Inside a servo motor, three 1.6 mm phase leads and a pair of 0.9 mm sensor leads must get from the winding's circuit board past a holding brake without touching anything that turns. Distances run back from the board, heights from the shaft axis. A hub plate of 44 mm diameter turns at 7.2 to 9.7 mm, and an armature of 47 mm at 11 to 14.6 mm, both at up to 8,000 rpm; the fixed brake body, 48 mm across, follows to 34.6 mm. The casting around them leaves a radius of 28 mm at its tightest, is pushed on from behind, and has a window in its end wall up to 38.6 mm, 16 mm wide at 24.4 mm height. The board is 1.6 mm thick and offers two 1.6 mm holes, 4 mm either side of the middle at 19.5 mm height. It is hot there, well over 100 °C, and the winding is resin-impregnated with this part in place. Make 20,000 a year.

Between the brake body at 24 mm radius and the casting at 28 mm there are only 4 mm for leads, floor and clearances. The floor is therefore 1 mm thick with its underside at 24.4 mm: 0.9 mm from the armature and 0.4 mm from the fixed brake. A soft sleeve could sag onto the armature, so the guide is moulded in PPS with 40% glass, which stays stiff in this heat.

Five ribs on a 3 mm pitch form four lanes 2 mm wide, one for each phase and one for the sensor pair, and are rounded off at a radius of 27.6 mm, 0.4 mm inside the casting. Without draft over their 2.2 mm above the floor, the ribs would drag in the mould, so each side has 0.5°, which thins a rib from 1 mm at the floor to 0.96 mm at its top. The floor starts low at the board, at 19 mm, and ramps up ahead of the armature, about 1 mm clear of the hub plate. Two ribs run down to the board as gussets, because the guide stands 39.6 mm long on its foot. Two pegs locate it in the board, and sloped rib ends lead it into the casting's window.

CAD program (CadQuery, mm):

```python
"""Lead guide. A stiff floor between the leads and the armature, with a lane for each phase and one for the thermistor; y runs rearward from the board, z outward from the motor's axis."""

import math
import cadquery as cq

DRAFT = 1  # degrees; the gussets taper by two thirds of it, the ribs by half
STACK_AT, SHEET, LAYERS = 42.5, 0.5, 74
STACK_L = SHEET * LAYERS
CAP_H = 8.3
BOARD_T = 1.6
STACK_END = STACK_AT + STACK_L
BOARD_AT = STACK_END + CAP_H
GUIDE_WALL, GUIDE_FOOT_R, GUIDE_FLOOR_R, GUIDE_TOP_R, GUIDE_RAMP, GUIDE_END_AT = 1, 19, 24.4, 27.6, (2, 8.5), 129
GUIDE_PEG_X = 4
GUIDE_PEG_W = 1.2
GUIDE_TIP = 4
WAY_PITCH = 3
LANES = {name: (k - 1.5) * WAY_PITCH for k, name in enumerate(("V", "U", "W", "thermistor"))}
GUIDE_AT = BOARD_AT + BOARD_T


def guide_floor(rise=0):
    """The side of the guide's floor that looks to the motor's axis, or a line that far above it, as (y, z)."""
    lean = math.atan((GUIDE_FLOOR_R - GUIDE_FOOT_R) / (GUIDE_RAMP[1] - GUIDE_RAMP[0]))
    early = rise * math.tan(lean / 2)
    return [(0, GUIDE_FOOT_R + rise), (GUIDE_RAMP[0] - early, GUIDE_FOOT_R + rise), (GUIDE_RAMP[1] - early, GUIDE_FLOOR_R + rise), (GUIDE_END_AT - GUIDE_AT, GUIDE_FLOOR_R + rise)]


width, length, rib_h = len(LANES) * WAY_PITCH + GUIDE_WALL, GUIDE_END_AT - GUIDE_AT, GUIDE_TOP_R - GUIDE_FLOOR_R - GUIDE_WALL

floor = (
    cq.Workplane("YZ")
    .polyline([*guide_floor(), *guide_floor(GUIDE_WALL)[::-1]])
    .close()
    .extrude(width / 2, both=True)
)
# the ribs stand on the floor
ribs = (
    cq.Workplane("XY", origin=(0, GUIDE_RAMP[1], GUIDE_FLOOR_R + GUIDE_WALL))
    .rarray(WAY_PITCH, 1, len(LANES) + 1, 1)
    .rect(GUIDE_WALL, length - GUIDE_RAMP[1], centered=(True, False))
    .extrude(rib_h, taper=DRAFT / 2)
)
# the two ribs beside lane U run down to the board as gussets
gussets = (
    cq.Workplane("XY", origin=(LANES["U"], 0, GUIDE_FOOT_R))
    .rarray(WAY_PITCH, 1, 2, 1)
    .rect(GUIDE_WALL + 0.3, GUIDE_RAMP[1] + GUIDE_WALL, centered=(True, False))
    .extrude(GUIDE_TOP_R - GUIDE_FOOT_R, taper=DRAFT / 1.5)
)
below = (
    cq.Workplane("YZ")
    .polyline([*guide_floor(), (length, 0), (0, 0)])
    .close()
    .extrude(width, both=True)
)
pegs = (
    cq.Workplane("XY", origin=(0, -(BOARD_T - 0.1) / 2, GUIDE_FOOT_R))
    .rarray(2 * GUIDE_PEG_X, 1, 2, 1)
    .rect(GUIDE_PEG_W, BOARD_T - 0.1)
    .extrude(GUIDE_WALL)
)
# sloped rib ends, the lead-in for the casting's window
tip = (
    cq.Workplane("YZ")
    .polyline([(length, GUIDE_FLOOR_R + GUIDE_WALL + 0.3), (length, GUIDE_TOP_R), (length - GUIDE_TIP, GUIDE_TOP_R)])
    .close()
    .extrude(width, both=True)
)
envelope = cq.Workplane("XZ").circle(GUIDE_TOP_R).extrude(1.5 * length, both=True)

result = floor.union(ribs).union(gussets).cut(below).union(pegs).cut(tip).intersect(envelope)
```
